- Flat seal between a charger's socket and the inside of its cover. Rainwater can stand in front of the joint; mains parts lie behind it (IP54).
- Datum: socket axis on the cover's inside face; x right, y up.
- Cover: flat, with a 59.2 mm hole for the socket.
- Socket flange: 95.4 × 63 mm with R13 corners, merged with a concentric disc of R35. The barrel through the middle is 58.3 mm across, with a 1.2 mm root radius.
- Four collars on the flange, 8 mm across, at (±33, ±23.5). They meet the cover and fix the gap at 1.35 mm. Screws run inside them, each sealed by an O-ring in the cover's front face.
- Two light stems, 3.4 mm across, pass through at (±42.8, 0), in 4 mm holes in the cover. Water must not follow them.
- 20,000 are needed each year.

Both faces are flat and the gap is fixed, so a sheet gasket is enough. It is die-cut from closed-cell EPDM sponge 2 mm thick. The collars stop the joint at 1.35 mm, a squeeze of (2 − 1.35) / 2 = 32.5%, however hard the screws are driven.

The outline follows the flange to use its whole width. The central hole is 60.4 mm across, so the sponge hardly touches the radius at the barrel's root. At the top and bottom a band 4.8 mm wide is left.

The four 8 mm holes fit round the collars and locate the gasket while the socket is offered up. The two stem holes are only 3 mm, so the sponge grips the 3.4 mm stems and shuts that path too.

The narrowest web is 3.4 mm, outside the stem holes. Holes and webs of 3 mm or more suit a steel-rule die.

CAD program (FreeCAD, mm):

```python
"""Socket gasket. Closed-cell sponge, tight on the light stems; z runs forward from the socket flange, not from the cover."""

import FreeCAD as App
import Part
from FreeCAD import Vector

ARC_R = 42.8
STEM_D, STEMS = 3.6, [(-ARC_R, 0), (ARC_R, 0)]
SOCKET_R = 29
FLANGE_W = 95.4
FLANGE_H = 63
GASKET_T = 2
SOCKET_BOSS_D = 8
SOCKET_SCREWS = [(i * 33, j * 23.5) for i in (-1, 1) for j in (-1, 1)]


def flange_outline(thickness):
    plate = Part.makeBox(FLANGE_W, FLANGE_H, thickness,
                         Vector(-FLANGE_W / 2, -FLANGE_H / 2, 0))
    corners = [e for e in plate.Edges if e.BoundBox.ZLength > thickness / 2]
    plate = plate.makeFillet(13, corners)
    return plate.fuse(Part.makeCylinder(SOCKET_R + 6, thickness)).removeSplitter()


holes = [Part.makeCylinder(SOCKET_R + 1.2, GASKET_T)]
for d, places in ((SOCKET_BOSS_D, SOCKET_SCREWS), (STEM_D - 0.6, STEMS)):
    for x, y in places:
        holes.append(Part.makeCylinder(d / 2, GASKET_T, Vector(x, y, 0)))

result = flange_outline(GASKET_T).cut(holes).removeSplitter()
Part.show(result)
```
